A square tube serves as a vacuum tank and needs a closure welded on each end. Datum: the tube's axis at its end.

1. Tube: 70 mm square outside, 62 mm inside, corner radius 8 mm. The closure lies against its end.
2. Airtight at -80 kPa.
3. A sleeve with a 72 mm square bore is pushed on over this end, so nothing may stand out past the tube's sides.
4. A stop plate is screwed to the outer face by two M5 x 10 screws, 18 mm above and below the axis. The plate is 4 mm thick, and a 28 mm hole in it clears the taper plug of item 5, which binds 1.5 to 5 mm proud of the outer face.
5. The tank is hot-dip galvanised lying on its side. Zinc must run in and out through an opening 16 mm sideways from the axis, later closed by an R3/4 taper plug.
6. 120 a year.

The plug is laser-cut from 12 mm S235, which gives the R3/4 plug a full 12 mm of thread. At 69 mm square it stays 0.5 mm inside the tube's outline all round. A 2.5 mm bevel on the tube's side takes the weld, which can then be dressed flush for the sleeve.

The M5 holes are blind, so that the screws cannot leak. They are drilled 9 mm deep, and 1.7 mm of steel remains under the drill's point. The screws reach 6 mm in, within 7.5 mm of thread.

The vent's 24.5 mm bore comes within 2.8 mm of the tube's inner wall, so little zinc stays behind when the tank lies on that side. All holes are drilled while the plug is loose and easy to clamp, and cleared and tapped after galvanising.

CAD program (build123d, mm):

```python
"""Beam plug. Its outer face lies on z = 0, its bevel toward the tube."""

from collections import namedtuple
from math import radians, tan
from build123d import *

UP = (Align.CENTER, Align.CENTER, Align.MIN)
SIDES = (-1, 1)
Thread = namedtuple("Thread", "d pitch drill clear")
M5 = Thread(5, 0.8, 4.2, 5.5)
G34 = Thread(26.441, 1.814, 24.5, 27)  # ISO 228 G3/4
Drilled = namedtuple("Drilled", "at along d depth thread tap_depth", defaults=(None, 0))  # a hole with a 118 degree point
BEAM = 70
BEAM_WALL = 4
STOP_SCREWS = 36
PLUG_T, PLUG_W, PLUG_BEVEL = 12, 69, 2.5  # it lies on the tube's end, clear of the bore; the bevel takes the weld, which is dressed flush
VENT_OFF = 16


def tapped(at, along, thread, tap_depth, depth=None):
    """A tapped hole; without a depth it goes through a wall of tap_depth."""
    return Drilled(at, along, thread.drill, depth, thread, tap_depth) if depth else Drilled(at, along, thread.drill, tap_depth + 3 * thread.pitch, thread, tap_depth + 2 * thread.pitch)


def drill(holes):
    """Cuts these holes into the piece that is being built."""
    for hole in holes:
        with Locations(Plane(hole.at, z_dir=hole.along)):
            Cylinder(hole.d / 2, hole.depth, align=UP, mode=Mode.SUBTRACT)
            if hole.thread:
                Cylinder(hole.thread.d / 2, hole.tap_depth, align=UP, mode=Mode.SUBTRACT)
            with Locations((0, 0, hole.depth)):
                Cone(hole.d / 2, 0, hole.d / 2 / tan(radians(59)), align=UP, mode=Mode.SUBTRACT)


PLUG_HOLES = [tapped((0, s * STOP_SCREWS / 2, 0), (0, 0, 1), M5, 7.5, 9) for s in SIDES] + [tapped((VENT_OFF, 0, 0), (0, 0, 1), G34, PLUG_T)]

with BuildPart() as plug:
    with BuildSketch():
        RectangleRounded(PLUG_W, PLUG_W, 2 * BEAM_WALL - (BEAM - PLUG_W) / 2)
    extrude(amount=PLUG_T)
    chamfer(plug.edges().group_by(Axis.Z)[-1], PLUG_BEVEL)
    drill(PLUG_HOLES)

result = plug.part
```
